This housing joins a robot's forearm to its tilting head. Datum: where roll axis X meets tilt axis Y.

- Rear, X −230: reducer output 160 across, twelve M10 on 116, screwed from behind. The reducer's case is screwed to the forearm from the front, past this housing, by twelve M10 on 202. A bearing sleeve enters there: flange 98 × 7.5, sunk 0.5 below the reducer's face, six M4 on 87, body 76 for 40 mm, then 66 as far as X −73.
- Right, Y −72: reducer case, pilot 170, flange 208, twelve M10 on 190. It ends at Y −117; the head's cheek turns beyond Y −125, and the bridge that carries it sweeps round 116 mm from Y.
- Left, Y 53: bearing cartridge 56 across, four M5 on 67.

Bevel wheels inside measure up to 93 across. The head tilts 125° either way, and its 72 mm barrel, parallel to Y and 100 mm from it, must fold past. From Y 26 the barrel widens, to 92 mm at Y 44 and beyond. Peak torques are 2,900 N m in roll and 2,500 in tilt. Grease inside, spatter outside. 3,000 yearly.

Three machined mouths meet in one closed grease room, so this is a sand casting in ductile iron, poured round one branched core and machined from three sides, but for one 6 mm mastering hole that is drilled from above.

A 180 mm root flange takes the roll reducer's screws, with a 3 mm recess to centre it. From there a conical neck runs forward, narrowing from 136 to 108 mm. Midway it is about 110 outside and 84 inside, so 2,500 N m bends it with only 29 MPa. Clearance shapes it more than strength does.

Where the head's barrel folds back, the neck is scalloped with a 2.5 mm gap at full tilt, which leaves about 7 mm of wall over the core and raises the stress to about 33 MPa. On the way there the barrel passes the scallop's front lip by only 1.8 mm, and both surfaces are as cast. The barrel's 92 mm part passes the outside of the left mouth, also as cast, by 2.2 mm at Y 44. In the pattern, take 0.7 mm off that lip and 0.3 mm off the mouth's outside, to keep 2.5 mm at both.

On the right the casting reaches to Y −122 as a shroud, 224 across outside and 210 inside. It covers the reducer case from spatter and stops at least 3 mm short of the turning cheek.

The part in CadQuery (millimetres):

```python
"""Wrist body."""

import math
import cadquery as cq


def up(z, x=0, y=0):
    return cq.Plane((x, y, z), (1, 0, 0), (0, 0, 1))


def left(y, x=0, z=0):
    return cq.Plane((x, y, z), (1, 0, 0), (0, 1, 0))


def right(y, x=0, z=0):
    return cq.Plane((x, y, z), (1, 0, 0), (0, -1, 0))


def front(x, y=0, z=0):
    return cq.Plane((x, y, z), (0, 1, 0), (1, 0, 0))


def rear(x, y=0, z=0):
    return cq.Plane((x, y, z), (0, 1, 0), (-1, 0, 0))


def polar(radius, angle):
    return radius * math.cos(math.radians(angle)), radius * math.sin(math.radians(angle))


def ring(circle, count, start=0):
    return [polar(circle / 2, start + 360 * k / count) for k in range(count)]


PITCH = {4: 0.7, 5: 0.8, 10: 1.5}
STOCK = 3  # on cast faces that are machined
LEAD_IN = 0.8
MASTER_HOLE = (6, 10)
FOREARM = 1280
TRAVEL = {"J5": (-125, 125)}
NOSE = 13
PILOT_LENGTH = 14
# bolts: places, thread, length, thickness clamped
J4_CARRIER = 160
J4_CARRIER_BOLTS = (ring(116, 12), 10, 90, 75)  # bolted through its carrier
J5_FLANGE, J5_PILOT = 208, 170  # sealed in its pilot bore
J5_CASE_BOLTS = (ring(190, 12, 15), 10, 40, 25)
J5_CASE_SEAT = 52 - J5_CASE_BOLTS[3]  # height of the face by which the reducer's case is bolted
J4_FACE = 1050
WRIST_ROOT = J4_FACE - FOREARM
NECK = [(0, WRIST_ROOT - 3), (90, WRIST_ROOT - 3, 2), (90, WRIST_ROOT + 27, 8), (68, WRIST_ROOT + 27, 10), (55, -125, 200), (54, -20), (0, -20)]
NECK_ROOM = [(0, WRIST_ROOT - 10), (35, WRIST_ROOT - 10), (35, -178), (48, -168, 6), (42, -125, 30), (36, -95), (36, -20), (0, -20)]
FOLD_GAP, SHROUD_END = 2.5, 122  # the neck is scalloped where the fork folds onto it; the J5 reducer lies in a shroud
BARREL_R, BARREL_BORE, BARREL_END = 58, 98, 53
J5_AT, J5_DISC_R, J5_DISC_BACK = -45, 112, -38
CASE_INNER = 58
CROSS_BARREL = [(-35, 36, 24), (26, 36), (44, 46), (CASE_INNER + 6, 46)]  # the head's barrel, which folds past the neck: y, radius, round
SIDE_MODULE = 2
SIDE_TEETH = 50
CROSS_OFFSET = SIDE_MODULE * SIDE_TEETH
CARTRIDGE_D = 56
SEALED_BOLTS = (ring(67, 4, 45), 5, 16, 9 + 1)  # with sealing washers, as the holes through the cartridge's head lead from the grease past its O-ring
QUILL_D, QUILL_SEAT, QUILL_FLANGE, QUILL_RIM = 76, 40, 98, 8
QUILL_BOLTS = (ring(87, 6, 15), 4, 10, 3)


def outline(points):
    """A polygon; a third number rounds that corner."""
    path = cq.Workplane("XZ").moveTo(*points[0])
    for before, (x, y, *rounding), after in zip(points, points[1:], points[2:] + points[:1]):
        if not rounding:
            path = path.lineTo(x, y)
            continue
        radius, here = rounding[0], cq.Vector(x, y)
        come = (cq.Vector(before[0], before[1]) - here).normalized()
        go = (cq.Vector(after[0], after[1]) - here).normalized()
        half = come.getAngle(go) / 2
        start = here + come * (radius / math.tan(half))
        middle = here + (come + go).normalized() * (radius / math.sin(half) - radius)
        end = here + go * (radius / math.tan(half))
        path = path.lineTo(start.x, start.y).threePointArc((middle.x, middle.y), (end.x, end.y))
    return path.close()


def spun(plane, profile):
    """A profile (radius, height) revolved about the plane's normal."""
    solid = outline(profile).revolve(360, (0, 0), (0, 1)).val()
    return cq.Workplane(obj=solid.moved(cq.Location(plane)))


def faced(body, plane, diameter, stock=STOCK + 2):
    return body.cut(cq.Workplane(plane).circle(diameter / 2).extrude(stock))


def bored(body, plane, diameter, depth, lead=LEAD_IN):
    """A seat with a flat floor and a chamfered mouth."""
    radius = diameter / 2
    return body.cut(spun(plane, [(0, -depth), (radius, -depth), (radius, -lead), (radius + lead, 0), (0, 0)]))


def drilled(body, plane, diameter, depth):
    return body.copyWorkplane(cq.Workplane(plane)).pushPoints([(0, 0)]).hole(diameter, depth)


def threaded_for(body, plane, bolts):
    points, m, length, grip = bolts
    pitch = PITCH[m]
    depth = length - grip + max(2, math.ceil(1.5 * pitch))
    return body.copyWorkplane(cq.Workplane(plane)).pushPoints(points).cboreHole(m - pitch, m, depth, depth + 2 * pitch)


def cross_barrel(plane, over=0):
    (floor, radius, corner), *rest = CROSS_BARREL
    return spun(plane, [(0, floor - over), (radius + over, floor - over, corner + over), *((r + over, y - over / 4) for y, r in rest), (0, rest[-1][0] - over / 4)])


def wrist_casting():
    face = -J5_AT + J5_CASE_SEAT + STOCK
    pilot, shroud, back = J5_PILOT / 2 - STOCK, J5_FLANGE / 2 - 2, -J5_DISC_BACK
    casting = spun(front(0), NECK)
    for limit in TRAVEL["J5"]:
        casting = casting.cut(cross_barrel(left(0, *polar(CROSS_OFFSET, limit)), FOLD_GAP))
    barrel = spun(right(0), [(0, -BARREL_END - STOCK), (BARREL_R - 8, -BARREL_END - STOCK), (BARREL_R + 6, back, 24), (J5_DISC_R - 22, back + 2, 20), (J5_DISC_R, back + 14, 8),
                             (J5_DISC_R, SHROUD_END + STOCK), (0, SHROUD_END + STOCK)])
    barrel_room = spun(right(0), [(0, -70), (CARTRIDGE_D / 2 - STOCK, -70), (CARTRIDGE_D / 2 - STOCK, -40), (BARREL_BORE / 2 - 10, -40, 8), (BARREL_BORE / 2 + 2, -J5_AT - 2), (61, -J5_AT - 2),
                                  (63, -J5_AT + NOSE - 2), (pilot, -J5_AT + NOSE - 2), (pilot, face), (shroud, face), (shroud, SHROUD_END + 8), (0, SHROUD_END + 8)])
    return casting.union(barrel).cut(spun(front(0), NECK_ROOM)).cut(barrel_room)


body = wrist_casting()

# J4 carrier pilot and quill
body = bored(body, rear(WRIST_ROOT - 3), J4_CARRIER, 3)
body = drilled(body, rear(WRIST_ROOT), QUILL_FLANGE + 1, QUILL_RIM)
body = bored(body, rear(WRIST_ROOT + QUILL_RIM), QUILL_D, QUILL_SEAT + 2)
body = threaded_for(body, rear(WRIST_ROOT + QUILL_RIM), QUILL_BOLTS)
body = threaded_for(body, rear(WRIST_ROOT), J4_CARRIER_BOLTS)

# mastering
body = drilled(body, left(NECK[1][0] + 1, WRIST_ROOT + 12), *MASTER_HOLE)
body = drilled(body, up(J5_DISC_R + 1, 0, J5_AT - 19), *MASTER_HOLE)

# shroud and J5 reducer
seat = J5_AT - J5_CASE_SEAT
body = faced(body, right(-SHROUD_END), 2 * J5_DISC_R + 4)
body = bored(body, right(-SHROUD_END), J5_FLANGE + 2, SHROUD_END + seat)
body = bored(body, right(seat), J5_PILOT, PILOT_LENGTH + 1)
body = threaded_for(body, right(seat), J5_CASE_BOLTS)

# cartridge
body = faced(body, left(BARREL_END), 2 * BARREL_R + 4)
body = bored(body, left(BARREL_END), CARTRIDGE_D, 17)
body = threaded_for(body, left(BARREL_END), SEALED_BOLTS)

result = body
```
